Two halves of a pair of pliers turn on this pivot, and one of them also slides along it by a slot. Take z = 0 at the outer face of the slotted half, on the pivot's axis. That half is 4.7 mm thick and its slot is 8.5 mm wide, with sharp edges. It needs about 0.1 mm of free play on each face and on each side of the slot. The second half starts at z 4.8 and ends at z 12.2. Its hole is 6.3 mm, with a 0.2 mm chamfer at the inner end, and widens to 7.0 mm over the last 2.5 mm. The pivot must stay fixed in that hole for life. The worst load is 4.2 kN across the axis, from the slot's side. Nothing may stand more than 3.5 mm beyond either outer face. The tool gets wet. We need 100,000 a year.

A pivot that is never undone can be a rivet: cold-headed from 23MnB4 wire, zinc plated and spun over at assembly. It is hardened to 4.9 mm past its shoulder, and only the end of the tail stays soft enough to form.

The 8.3 mm shank leaves 0.1 mm on each side of the slot. It is 4.9 mm long, from the large head to a shoulder on the second half, so the slotted half keeps 0.2 mm of end play when the tail is set. The tail slides into the 6.3 mm hole and its soft end is swelled into the taper, under a 10 mm head 2 mm high.

The large head is 16 mm across and overlaps the slot by 3.75 mm on each side. A ring 0.4 mm deep is sunk round the shank, which keeps the root radius clear of the slot's sharp edges.

Bending at the shoulder is 4,200 × 2.45 / 24.3 = 420 MPa in the tail. The hole holds the tail by a pressure that changes evenly over its 7.4 mm depth, so the load's effective arm still grows from 2.45 to 3.14 mm, 1.5 mm inside, and the bending there is 4,200 × 3.14 / 24.3 = 540 MPa. Soft 23MnB4 yields at about 350 MPa, so a tail that is soft from the shoulder on would be overloaded by over 50%, and would bend and work loose. The hardening therefore runs on 4.9 mm past the shoulder, to the start of the taper at z 9.7, with a yield strength of at least 640 MPa. From there on the tail can stay soft for spinning, as the arm has shrunk to 1.21 mm and the bending to 4,200 × 1.21 / 24.3 = 210 MPa.

The hardened stretch will not swell, so it is a close sliding fit in the hole, at most 6.28 mm across over its zinc. The second half's designer is asked to ream the straight part of the hole to between 6.30 and 6.32 mm. The tail's root has a 0.15 mm bevel, which clears the hole's 0.2 mm chamfer and lets the shoulder seat.

CAD program (FreeCAD, mm):

```python
"""Rivet. As set with a spinning tool: the shoulder keeps the end play, and the tail's soft end is swelled into the hole's taper."""

from math import atan2, cos, radians, sin, tan
import FreeCAD as App
import Part
from FreeCAD import Vector

EDGE = 1  # radius of the forged edges
JOINT = 12.2  # over both halves; the jaws are as thick
WEB = 4.7  # thickness of the slotted half
PLAY = 0.1  # under the large head, between the halves and on each side of the slot
HUB = WEB + PLAY  # inner face of the second half, where the rivet's shoulder rests
SLOT_WIDTH = 8.5
SHANK_D, HOLE_D = SLOT_WIDTH - 2 * PLAY, 6.3
TAIL_D = HOLE_D - 0.02  # a close sliding fit, as the hardened stretch does not swell
TAIL_ROOT = 0.15  # bevel at the shoulder, which clears the hole's 0.2 mm chamfer
TAPER_DEPTH, TAPER_ANGLE = 2.5, 8
TAPER_D = HOLE_D + 2 * TAPER_DEPTH * tan(radians(TAPER_ANGLE))
# Hardened up to the start of the taper, soft from there on
TAIL = [(TAIL_D / 2 + TAIL_ROOT, HUB), (TAIL_D / 2, HUB + TAIL_ROOT), (TAIL_D / 2, JOINT - TAPER_DEPTH), (TAPER_D / 2, JOINT)]
BACK_HEAD_D, BACK_HEAD_H = 16, 3
RELIEF = 0.4  # radius of the ring under the large head that keeps its fillet off the slot's edge
FRONT_HEAD_D, FRONT_HEAD_H = 10, 2
HEAD_RIM = 1


def crown_middle(diameter, rise):
    """Middle of a domed head's half arc: distance from the axis and drop from the crown."""
    radius = (diameter**2 / 4 + rise**2) / (2 * rise)
    angle = atan2(2 * rise, diameter)
    return radius * sin(angle), radius * (1 - cos(angle))


def arc(*points):
    return Part.Arc(*[Vector(x, 0, z) for x, z in points]).toShape()


def lines(*points):
    return Part.makePolygon([Vector(x, 0, z) for x, z in points]).Edges


back_x, back_drop = crown_middle(BACK_HEAD_D, BACK_HEAD_H - HEAD_RIM)
front_x, front_drop = crown_middle(FRONT_HEAD_D, FRONT_HEAD_H - HEAD_RIM)
back_crown, front_crown = -PLAY - BACK_HEAD_H, JOINT + FRONT_HEAD_H

profile = Part.Wire([
    arc((0, back_crown), (back_x, back_crown + back_drop), (BACK_HEAD_D / 2, -PLAY - HEAD_RIM)),
    *lines(
        (BACK_HEAD_D / 2, -PLAY - HEAD_RIM),
        (BACK_HEAD_D / 2, -PLAY),
        (SHANK_D / 2 + 2 * RELIEF, -PLAY),
    ),
    arc((SHANK_D / 2 + 2 * RELIEF, -PLAY), (SHANK_D / 2 + RELIEF, -PLAY - RELIEF), (SHANK_D / 2, -PLAY)),
    *lines(
        (SHANK_D / 2, -PLAY),
        (SHANK_D / 2, HUB),
        *TAIL,
        (FRONT_HEAD_D / 2, JOINT),
        (FRONT_HEAD_D / 2, JOINT + HEAD_RIM),
    ),
    arc((FRONT_HEAD_D / 2, JOINT + HEAD_RIM), (front_x, front_crown - front_drop), (0, front_crown)),
    *lines((0, front_crown), (0, back_crown)),
])
rivet = Part.Face(profile).revolve(Vector(0, 0, 0), Vector(0, 0, 1), 360)

# forged edges of both heads
rim_centres = [Vector(0, 0, -PLAY - HEAD_RIM), Vector(0, 0, JOINT + HEAD_RIM)]
rims = [e for e in rivet.Edges if any((e.CenterOfMass - c).Length < 0.001 for c in rim_centres)]
rivet = rivet.makeFillet(EDGE, rims)

result = rivet
Part.show(result)
```
